Bare UV-C lamps stand on a round plate on top of a printed drum. A cover must close the gap between the two and keep direct light off what lies below. Heights are from the plate's top face.

- Plate: 186 mm across, 5 mm thick. The cover lies on it.
- Through the cover's middle stand lamp holders, a UV sensor reaching to radius 37, and a flush earth screw reaching to radius 38.6.
- Four M4 screws at radius 45, 90° apart, pass through the cover into the plate. Spacers 10 mm across press on it there.
- The drum's lip has an inner radius of 103.5 mm and its top at -22 mm. A ledge inside it lies at -30 mm. The cover must reach into the lip but touch neither.
- It is in full view, 50 cm or less from the lamps, and wiped with disinfectant.
- Quantity: 50 a year.

UV-C and disinfectant rule out bare plastic this close to the lamps, so the cover is 304 stainless steel, polished. A shallow round dish can be spun over a simple former, which suits 50 a year. A press tool would not pay.

The spacers clamp the cover to the plate and the screws carry the tower's loads past it, so 1 mm of sheet is enough.

At 206 mm across it leaves 0.5 mm all round inside the drum's lip. It is 29.5 mm deep over its roof, so its rim ends at -28.5 mm: 6.5 mm inside the lip and 1.5 mm above the ledge. The overlap blocks any straight path for the light.

The outer corner has a 9 mm radius, which the sheet follows easily in spinning. The flat inside it is still 188 mm across, so the plate lies against the roof. The middle hole is 78 mm, just clear of the earth screw and the sensor. The four screw holes are 4.5 mm, drilled after spinning, and keep 3.7 mm of metal to the middle hole.

The model, in FreeCAD:

```python
"""Lamp foot."""

import math
import FreeCAD as App
import Part
from FreeCAD import Vector

CLEAR = {3: 3.4, 4: 4.5, 5: 5.5, 6: 6.6}  # clearance holes
FOOT_D = 206
FOOT_H = 29.5
FOOT_T = 1
FOOT_R = 9
FOOT_HOLE = 78
CAGE_SCREW_R = 45


def polar(r, angle):
    return r * math.cos(math.radians(angle)), r * math.sin(math.radians(angle))


SIDES = (0, 90, 180, 270)  # quarter turns, in degrees
CAGE_SCREWS = [polar(CAGE_SCREW_R, a + 45) for a in SIDES]


def cup_section(d, h, t, r, hole):
    """Half section of a spun cup whose outer top face lies on z = 0."""
    cx, cz = d / 2 - r, -r  # common centre of both corner radii

    def on_corner(radius, angle):
        x, z = polar(radius, angle)
        return Vector(cx + x, 0, cz + z)

    outer = [on_corner(r, a) for a in (90, 45, 0)]
    inner = [on_corner(r - t, a) for a in (0, 45, 90)]
    top = Vector(hole / 2, 0, 0)
    rim_outer = Vector(d / 2, 0, -h)
    rim_inner = Vector(d / 2 - t, 0, -h)
    bottom = Vector(hole / 2, 0, -t)
    edges = [
        Part.LineSegment(top, outer[0]).toShape(),
        Part.Arc(*outer).toShape(),
        Part.LineSegment(outer[2], rim_outer).toShape(),
        Part.LineSegment(rim_outer, rim_inner).toShape(),
        Part.LineSegment(rim_inner, inner[0]).toShape(),
        Part.Arc(*inner).toShape(),
        Part.LineSegment(inner[2], bottom).toShape(),
        Part.LineSegment(bottom, top).toShape(),
    ]
    return Part.Face(Part.Wire(edges))


foot = cup_section(FOOT_D, FOOT_H, FOOT_T, FOOT_R, FOOT_HOLE).revolve(Vector(0, 0, 0), Vector(0, 0, 1), 360)
for x, y in CAGE_SCREWS:
    foot = foot.cut(Part.makeCylinder(CLEAR[4] / 2, FOOT_T + 2, Vector(x, y, -FOOT_T - 1)))

result = foot
Part.show(result)
```
